A robot picks parts from deep bins with a suction cup at the end of a slim blade. Design the blade. Datum: the robot flange's axis at the underside of the foot that holds the blade; depths run down, and the blade lies in the plane y = 0.

- Foot: flat, with three M4 × 12 screws from above at x = −33, −24 and −15; 5.5 mm of each is in the foot.
- Tip: a steel strip, 12 mm wide and 4 mm thick, lies against a face at x = −24 from depth 220 to 268. Three M3 × 8 screws hold it, at depths 230, 244 and 258. It runs on to a toe at depth 340.
- Two clips, each on an M4 screw, hold a hose at depth 56 on the back edge and a filter at depth 129 on one side.
- The robot stops at 150 N of contact, in any level direction, at the toe.
- Slim enough for bin corners. 1000 a year.

A flat blade can be laser cut in one pass, with all its shape in the outline, so I take 10 mm plate. That thickness also holds the M4 screws from the foot.

The worst section is at the strip's top screw, where the blade is 8 mm wide. A push of 150 N at the toe toward +x gives 150 × 0.110 = 16.5 N m there. With the 3 mm hole taken out of the 10 mm thickness, W is 75 mm³ and the stress 221 MPa. The hole's edge can see about twice that. At the filter clip's hole, where the blade is 15.6 mm wide, a sideways 150 N gives 150 × 0.211 = 32 N m. With the 4 mm hole taken out, W is 193 mm³ and the stress 164 MPa. 6061-T6, which yields near 276 MPa, would not do; 7075-T6, near 500 MPa, does.

Below a cranked neck, the blade tapers from 17 to 12 mm wide, as the moment falls and the bin gets tighter. At the bottom a rebate 4 mm deep takes the strip flush with the back edge. The 8 mm that remain are tapped through for its M3 screws. Corners along the edges, from the neck down to the rebate, have 12 mm radii. The same push toward +x puts the rebate's inner corner in tension at 170 MPa before any notch effect. A sharp corner would multiply that and could start a crack, so this one has a 2 mm radius, which ends just where the strip begins. With it the notch factor is about 1.4 and the peak about 240 MPa, half of 7075-T6's yield.

The model, in CadQuery:

```python
"""Lance. z = 0 lies 78.2 mm above the underside of the foot, so a depth is -78.2 - z."""

import cadquery as cq

FLANGE_REACH = 113.2
PITCH = {3: 0.5, 4: 0.7}
BRANCH_Z = 59
FLANGE_FACE = BRANCH_Z - FLANGE_REACH
ADAPTER_T = 14
FOOT_R = 38
FOOT_T = 10
LANCE_TOP = FLANGE_FACE - ADAPTER_T - FOOT_T
LANCE_T, LANCE_SCREWS = 10, (-33, -24, -15)
LANCE_ROWS = [(-92, -44, -19), (-127, -49, -31), (-163, -40, -23), (-203, -37, -21), (-240, -30, -18), (-286, -28, -16)]  # z, and x of the back and the front edge
LAP_X, LAP_Z, LAP_SCREWS = -24, (-298, -346), (-308, -322, -336)  # where the tip lies on the lance
TIP_T = 4
HOSE_CLIP_AT = 7  # on the back edge of the lance, below its crank
FILTER_CLIP_AT = (-28, -207)


def tapped(body, plane, places, d, depth):
    """A thread at its major diameter with the tap drill's run-out."""
    pitch = PITCH[d]
    return (
        body.copyWorkplane(cq.Workplane(plane))
        .pushPoints(places).hole(d, depth)
        .pushPoints(places).hole(d - pitch, depth + 2 * pitch)
    )


def between(low, high):
    return cq.selectors.BoxSelector((-100, low, -1), (100, high, 1))


def lance_outline():
    """A cranked neck under the foot, and a blade that tapers to the rebate of the tip."""
    back, front = ([(row[side], row[0]) for row in LANCE_ROWS] for side in (1, 2))
    points = [(1 - FOOT_R, LANCE_TOP), *back, (LAP_X - TIP_T, LAP_Z[0] + TIP_T), (LAP_X, LAP_Z[0] + 1), (LAP_X, LAP_Z[1]), (front[-1][0], LAP_Z[1]), *front[::-1],
              (-10, LANCE_TOP - 11), (0, LANCE_TOP - 4), (0, LANCE_TOP)]
    return (
        cq.Sketch()
        .polygon([*points, points[0]])
        .vertices(between(LAP_Z[0] + TIP_T + 1, LANCE_TOP - 5)).fillet(12)
        .reset()
        .vertices(between(LAP_Z[0], LAP_Z[0] + 2)).fillet(2)  # the rebate's inner corner; it ends where the tip begins
        .reset()
    )


def clip_place():
    crank, below = (cq.Vector(x, 0, z) for z, x, _ in LANCE_ROWS[1:3])
    down = (below - crank).normalized()
    return cq.Plane(crank + down * HOSE_CLIP_AT, down, cq.Vector(0, 1, 0).cross(down))


def filter_clip_place():
    return cq.Plane((FILTER_CLIP_AT[0], LANCE_T / 2, FILTER_CLIP_AT[1]), (1, 0, 0), (0, 1, 0))


lance = cq.Workplane("XZ").placeSketch(lance_outline()).extrude(LANCE_T / 2, both=True)

top = cq.Plane((0, 0, LANCE_TOP), (1, 0, 0), (0, 0, 1))
lance = tapped(lance, top, [(x, 0) for x in LANCE_SCREWS], 4, 8)

for place in (clip_place(), filter_clip_place()):
    lance = tapped(lance, place, [(0, 0)], 4, LANCE_T + 2)

lap = cq.Plane((LAP_X, 0, 0), (0, 0, 1), (-1, 0, 0))
lance = tapped(lance, lap, [(z, 0) for z in LAP_SCREWS], 3, LANCE_ROWS[-1][2] - LAP_X + 1)

result = lance
```
